Each of three geared shafts in a strip analyzer overhangs to the front of a 2 mm steel wall. This part holds a shaft's two bushes. The datum is the shaft's axis at the wall's rear face.

- Wall: a 14.2 mm hole on the axis, and 3.4 mm holes 12 mm above and below it
- Bushes: 6 mm bore, 10 mm outside, 6 mm long including a 14 x 2 mm flange
- Shaft: 5.97 mm; a gear wheel starts 4.7 mm in front of the datum, and a retaining ring sits 22.1 mm behind it
- Load: a stalled drive pushes sideways with 130 N, 20 mm in front of the datum
- A motor stands 14 mm to one side of the axis
- Dry room behind the wall, up to 180° a second
- One pattern for all three places, 9,000 a year

An overhung shaft wants its bushes far apart, so the housing uses all the length between wheel and ring. It reaches 2.5 mm forward through the wall and 20 mm back, which puts the bushes' middles 20.5 mm apart. The front one then takes 130 x 39 / 20.5 = 250 N in a stall, or 7 MPa on its 6 x 6 mm bore.

At 9,000 a year a moulding in glass-filled nylon is cheap and stiff. Its 14 mm spigot centres it in the wall. A 16 mm wide flange stays clear of the motor and carries two bosses, cored for tapping screws from the front and joined to the barrel by a rib.

The bush seats are 9.92 mm for a press fit and only 4.3 mm deep, with a chamfered mouth. Between them the bore is narrower and drafted, so the two core pins pull out easily.

The model, in OpenSCAD:

```openscad
// Bearing housing.

$fn = 96;

DRAFT = 1;
PIN_DRAFT = 0.8;
PILOT = 2.4;
BOSS = 6.4;
BUSH = [6, 10, 6, 14, 2];  // bore, seat, length, flange, flange thickness
SEAT_D = BUSH[1] - 0.08;
SEAT_L = BUSH[2] - BUSH[4] + 0.3;
HOUSING_L = 20;
HOUSING_SPIGOT = 2.5;
HOUSING_EARS = 12;

seat = BUSH[1];
flange = BUSH[3];
eps = 0.01;

// Round post from one height to another, narrowing along the way.
module post(from, to, d, draft = 0) {
    h = abs(to - from);
    translate([0, 0, from])
        mirror([0, 0, to < from ? 1 : 0])
            cylinder(h = h, d1 = d, d2 = d - 2 * h * tan(draft));
}

// Cutter for a hole that opens at from, and also at to if it goes through.
module hole(from, to, d, draft = 0, through = false) {
    way = sign(to - from);
    post(from - way * eps, to + (through ? way * eps : 0),
         d + 2 * eps * tan(draft), draft);
}

module ears() {
    for (side = [-1, 1])
        translate([0, side * HOUSING_EARS, 0])
            children();
}

module plate(size, thickness, radius) {
    translate([0, 0, -thickness])
        linear_extrude(thickness)
            offset(r = radius)
                square([size[0] - 2 * radius, size[1] - 2 * radius], center = true);
}

// Rib hanging down from z = 0, drafted on all four sides.
module rib(size, depth, draft) {
    inset = 2 * depth * tan(draft);
    mirror([0, 0, 1])
        linear_extrude(depth, scale = [1 - inset / size[0], 1 - inset / size[1]])
            square(size, center = true);
}

difference() {
    union() {
        plate([flange + 2, 2 * HOUSING_EARS + 9], 2.5, 4);
        post(0, HOUSING_SPIGOT, flange);
        post(0, -HOUSING_L, flange + 1, PIN_DRAFT);
        ears() post(0, -9, BOSS, DRAFT);
        rib([1.8, 2 * HOUSING_EARS], 8, DRAFT);
    }

    // Cored holes for 2.9 tapping screws.
    ears() hole(0, -9, PILOT, PIN_DRAFT, through = true);

    hole(HOUSING_SPIGOT, -HOUSING_L, seat - 0.6, DRAFT, through = true);
    for (end = [[HOUSING_SPIGOT, -1], [-HOUSING_L, 1]]) {
        face = end[0];
        way = end[1];
        hole(face, face + way * SEAT_L, SEAT_D);
        hole(face, face + way * 0.4, seat + 0.7, 45);
    }
}
```
